The rear door of an outdoor parcel cabinet hangs on one of two upright 40 mm square tubes. This part joins their tops, ties them to the cabinet's frame and backs the thin rear skin above the door.

Measured from the door's middle plane:

- uprights centred at 477 mm on each side, their tops at 1,680 mm above the floor level of the site;
- two 40 mm square ties from the frame, centred at 600 mm on each side, meeting the part's front face at 1,700 mm;
- M5 screws through the rear skin at -280, 0 and 280 mm, at 1,700 mm; the skin lies flat on the part;
- a small steel tab for a safety switch is welded to the underside.

If a 100 kg person hangs on the open door, one upright pulls with 0.6 kN, level. Only the rear side can be reached for threads once the frame is welded. 100 a year.

A square tube gives flat faces to the skin, the uprights and the ties, and needs only a saw and a drill. It is 40 x 40 x 2 mm in S235, like a plain frame member, and is welded and powder coated with the frame.

Its length of 1,240 mm ends flush with the outer sides of the ties. The pull acts 123 mm from a tie: 600 x 1,077 / 1,200 x 123 gives 66 N m. The section modulus is about 3.5 cm³, so the stress is 19 MPa.

A 2 mm wall is too thin to tap for M5. The rear wall therefore has three 7 mm holes for flush blind rivet nuts, which can be set from outside and let the skin lie flat. They are drilled after welding, so that they match the skin in spite of distortion.

The part in OpenSCAD (millimetres):

```openscad
// Door header. The origin is on the tube's axis in the door's middle plane, 1,700 mm above the site's floor; +y is the rear.

$fn = 96;

RIVET_NUT_HOLE = 7;
TUBE = 40;
TUBE_R = 4;
POST_X = 600;
RAIL_SCREWS_X = [-280, 0, 280];
eps = 0.1;

module rounded_rectangle(width, height, radius) {
    offset(r = radius)
        square([width - 2 * radius, height - 2 * radius], center = true);
}

// Tube along x, centred on the origin.
module box_tube(length, width = TUBE, height = TUBE, wall = 3, radius = TUBE_R) {
    rotate([90, 0, 90])
        difference() {
            linear_extrude(length, center = true)
                rounded_rectangle(width, height, radius);
            linear_extrude(length + 2 * eps, center = true)
                rounded_rectangle(width - 2 * wall, height - 2 * wall, radius - wall);
        }
}

module door_rail(half) {
    difference() {
        box_tube(2 * half, wall = 2);
        // Rivet nut holes, through the rear wall only.
        for (x = RAIL_SCREWS_X)
            translate([x, 0, 0])
                rotate([-90, 0, 0])
                    cylinder(h = TUBE, d = RIVET_NUT_HOLE);
    }
}

door_rail(POST_X + TUBE / 2);
```
